Behind a furnace's control column, a removable cover must close a window of 140 x 1,040 mm in a flat wall 228.5 mm wide and 1,162 mm high, and carry the mains fittings. From the window's centre, M4 threads in the wall lie at ±82 mm across and at 0, ±260 and ±520 mm in height; on the centreline sit an exhaust fan 420 mm up (120 mm square, 116 mm bore, screws at 105 mm centres, 0.55 kg), a data socket with a 22 mm neck 20 mm up, an isolator with a 22 mm neck 60 mm down and a 25 mm cord gland 470 mm down. Mains parts behind it must be out of a finger's reach, and the cover needs its own earth; 60 a year, indoors.

Every fitting mounts through a plain hole and the wall behind is flat, so the cover can be flat too: one laser-cut blank of 1.5 mm DC01, powder coated, with no folds. At 184 x 1,084 mm it laps the wall by 22 mm all round, which leaves room for the screws beside the window. Ten screws, at most 260 mm apart along the sides, hold the thin sheet down. Taking them out needs a tool, as live parts require.

The fan's guard is cut into the sheet itself, which saves a separate grille. Fifteen upright slots 4.5 mm wide, with 2.5 mm bars between them, fill a circle of about 112 mm in front of the fan's 116 mm bore. They open about 62 cm² and stop a finger.

The holes for isolator, socket and gland are 0.4 mm wider than their necks. The cover screws have 5.5 mm holes for M4, and a 5 mm hole takes an earth stud.

The part in OpenSCAD (millimetres):

```openscad
// Rear cover.

$fn = 96;

THIN = 1.5;
CLEAR_4 = 4.5;
WIDE_4 = 5.5;  // wide holes for the cover screws
BOTH = [-1, 1];
REAR_COVER = [184, 1084];
CORNER_R = 4;
REAR_SCREWS = [for (s = BOTH, k = [-2:2]) [s * 82, 260 * k]];
FAN_AT = [0, 420];
FAN_BOLTS = 105;
ISOLATOR_AT = [0, -60];
ISOLATOR_D = 22;
DATA_AT = [0, 20];
DATA_D = 22;
INLET_AT = [0, -470];
INLET_D = 25;
COVER_EARTH_AT = [-40, -400];

function corners(pitch) = [for (a = BOTH, b = BOTH) [a, b] * pitch / 2];

// Rectangle with corners of radius r.
module rounded(size, r) {
    offset(r)
        square([size.x - 2 * r, size.y - 2 * r], center = true);
}

module holes(d, at) {
    for (p = at)
        translate(p)
            circle(d = d);
}

// Upright slot, l long overall.
module slot(l, w) {
    hull()
        for (s = BOTH)
            translate([0, s * (l - w) / 2])
                circle(d = w);
}

module fan_grille() {
    holes(CLEAR_4, corners(FAN_BOLTS));
    for (u = [-49:7:49])
        translate([u, 0])
            slot(2 * round(sqrt(pow(56, 2) - pow(u, 2))), 4.5);
}

linear_extrude(THIN)
    difference() {
        rounded(REAR_COVER, CORNER_R);
        holes(WIDE_4, REAR_SCREWS);
        holes(5, [COVER_EARTH_AT]);
        holes(ISOLATOR_D + 0.4, [ISOLATOR_AT]);
        holes(DATA_D + 0.4, [DATA_AT]);
        holes(INLET_D + 0.4, [INLET_AT]);
        translate(FAN_AT)
            fan_grille();
    }
```
